Covers one long side of a telescopic robot arm from below; a second one, turned half round, covers the other. Datum: the arm's centre, in mm, with x across, y along, z up.

- The beam's underside is at z = 36, with M2.5 threads at x = 33, y = ±178.
- A hood closes the arm from z = 38 up. Its tabs hang inside this cover and carry M3 threads at y = ±166, z = 30, reached from the side.
- A stage 48 wide and 16 high, centred on the datum, slides out of both ends. A gripper hangs from it along the whole length; its jaws reach up to z = -13, and screw heads at x = ±27.5 up to z = -7.
- Inside, a carriage slides along under the beam as far as y = ±162. On the other cover's side it reaches x = -38 between z = 13 and 33, and its belt clamp reaches x = -31 at z = 9.5.
- Nothing may pass x = 65 or a radius of 215.
- The aluminium beam and this cover may warm by 20 °C together.
- Hands push on it; alcohol wipes.
- 400 a year.

A thin, closed shape touched by hands and made 400 times a year suits moulded ABS. One cavity serves both sides.

The wall is 2 mm, up to 3 mm at the ends, with 1° of draft, and the lower edges are rounded 1.8 mm outside and 1 mm inside. The cover stays within x = 50 and a radius of 193 mm. Its lower edge is at z = -2 at the ends, 11 mm above the jaws and 5 mm above the gripper's screw heads.

Hands set the width and the number of screws. Even if screws at y = ±166 alone, 332 mm apart, held the long side's ends rigidly, 10 N at the middle would bend it in by almost 3 mm (I = 300 mm⁴, E = 2300 MPa). A cover that reached only x = 42 would then rub, as the carriage would run 1.6 mm behind the other cover's wall, with its belt clamp under 2 mm from the edge of the slot in the underside. At x = 50 there is over 9 mm to the carriage and to its belt clamp. Two more side holes, at y = ±55, leave at most 111 mm between screws, and there 10 N bends the side in by about 0.4 mm even if the ends of that length turn freely (10 × 111³ / (48 × 2300 × 300)).

The hood's designer is asked to widen the hood to x = 50 too, and to add two tabs on each side at y = ±55, z = 30, with M3 threads. Tabs 3 mm thick clear the carriage by over 6 mm. The tower that carries the arm stands 27 mm beside these middle holes, so their screws are turned with a short hex key.

The end mouths are 50 mm wide at the top and flare downward, and a slot about 82 mm wide runs along the underside for the stage and the carriage's belt clamp. Those openings lean by 3° or more where mould steel shuts on steel.

Two bosses reach up to the beam. One screw hole is round, the other 1.2 mm longer along the arm. Over 356 mm and 20 °C, ABS grows about 0.5 mm more than aluminium, and the slot takes that up. The side holes for the hood's screws are drilled afterwards, so the mould needs no slides.

The model, in CadQuery:

```python
"""Arm skirt."""

import cadquery as cq

RAIL_12 = dict(w=12, h=8, pitch=25, screw=3, head=6, sink=4.5, top=13, gap=3, wide=27, long=45.4, holes=(20, 20), deep=3.5)
RAIL_9H = dict(w=9, h=6.5, pitch=20, screw=3, head=6, sink=3.5, top=10, gap=2, wide=20, long=39.9, holes=(16, 15), deep=3)
WEB = 6
BLOCK_FACE = WEB / 2 + RAIL_9H["top"]
SHUTTLE_T = 10
SHUTTLE_TOP = BLOCK_FACE + SHUTTLE_T
BEAM_Z = SHUTTLE_TOP + RAIL_12["top"]
COVER_W = 100  # leaves the carriage room when a hand bends the long side in
COVER_R = 193
COVER_WALL = 2
SEAM = 38
COVER_TOP = 85
SKIRT = (-2, 9)
DRAFT, HOOD_SCREWS, HOOD_SCREW_Z, MOUTH, SKIRT_TOP = 1, (332, 110), 30, (25, 27.5, 12.5), SEAM - 0.4
HOOD_HOLES = [(s * apart / 2, HOOD_SCREW_Z) for apart in HOOD_SCREWS for s in (-1, 1)]  # the inner pair stiffens the long side
SKIRT_SLOT = (83, 344)
SKIRT_SCREWS = [(33, -178), (33, 178)]
SKIRT_FLOAT = 1.2
COVER_EDGE, COVER_FILLET, SHUT_OFF = 1.8, COVER_WALL / 2, 3  # radii outside and inside, and the lean of steel that shuts on steel in the moulds


def cover_form(inset, profile):
    """A cover's outer form, or the room in it: the plan, drafted away from the seam, and cut to a side profile."""
    plan = (
        cq.Sketch()
        .circle(COVER_R - inset)
        .rect(COVER_W - 2 * inset, 3 * COVER_R, mode="i")
        .vertices()
        .fillet(8 - inset)
    )
    return (
        cq.Workplane(cq.Plane((0, 0, SEAM), (1, 0, 0), (0, 0, -1)))
        .placeSketch(plan)
        .extrude(COVER_TOP - SEAM + 2, taper=DRAFT)
        .intersect(profile.extrude(COVER_W, both=True))
    )


def skirt_form(inset, edge):
    end, low = COVER_R + 1, SKIRT[0] + inset
    side = (
        cq.Workplane("YZ")
        .moveTo(-end, low)
        .lineTo(-end, SKIRT_TOP)
        .lineTo(end, SKIRT_TOP)
        .lineTo(end, low)
        .threePointArc((0, SKIRT[1] + inset), (-end, low))
        .close()
    )
    return cover_form(inset, side).faces("<Z").edges().fillet(edge)


def skirt_room():
    """Its ends lean further toward the seam, where the core runs on past the skirt."""
    core = (
        cq.Workplane(cq.Plane((0, 0, SKIRT_TOP), (1, 0, 0), (0, 0, -1)))
        .rect(2 * COVER_W, 2 * (COVER_R - COVER_WALL - 0.1))
        .extrude(SKIRT_TOP - SKIRT[0], taper=SHUT_OFF)
    )
    return skirt_form(COVER_WALL, COVER_FILLET).intersect(core)


def skirt_posts(d, top, foot, taper=0):
    """A post on each screw, from top to foot; the far one is oblong."""
    return (
        cq.Workplane("XY", origin=(0, 0, top))
        .moveTo(*SKIRT_SCREWS[0])
        .circle(d / 2)
        .moveTo(*SKIRT_SCREWS[1])
        .slot2D(SKIRT_FLOAT + d, d, 90)
        .extrude(foot - top, taper=taper)
    )


def skirt_openings():
    """The mouth for the stage, the slot along the underside, and the wells for the screws."""
    mouth = (
        cq.Workplane("XZ")
        .polyline([(-MOUTH[0], MOUTH[2]), (-MOUTH[1], SKIRT[0] - 1), (MOUTH[1], SKIRT[0] - 1), (MOUTH[0], MOUTH[2])])
        .close()
        .extrude(COVER_R + 2, both=True)
    )
    slot = (
        cq.Workplane("XY", origin=(0, 0, SKIRT[0] - 1))
        .placeSketch(cq.Sketch().rect(*SKIRT_SLOT).vertices().fillet(4))
        .extrude(MOUTH[2] - SKIRT[0] + 1, taper=SHUT_OFF)
    )
    return (
        mouth.union(slot)
        .union(skirt_posts(5.2, BEAM_Z - COVER_WALL, SKIRT[0], -0.6))
        .union(skirt_posts(2.9, BEAM_Z, BEAM_Z - COVER_WALL))
    )


def skirt_moulding():
    half = (
        cq.Workplane("YZ", origin=(0.02, 0, 0))
        .rect(3 * COVER_R, 3 * COVER_R)
        .extrude(COVER_W)
        .rotate((0, 0, 0), (0, 1, 0), 0.6)
    )
    return (
        skirt_form(0, COVER_EDGE)
        .cut(skirt_room())
        .union(skirt_posts(8, BEAM_Z, 0.2, -0.6))  # bosses
        .cut(skirt_openings())
        .intersect(half)
    )


hood_holes = (
    cq.Workplane("YZ", origin=(COVER_W / 2, 0, 0))
    .pushPoints(HOOD_HOLES)
    .circle(3.4 / 2)
    .extrude(-(COVER_WALL + 1))
)

result = skirt_moulding().cut(hood_holes)
```
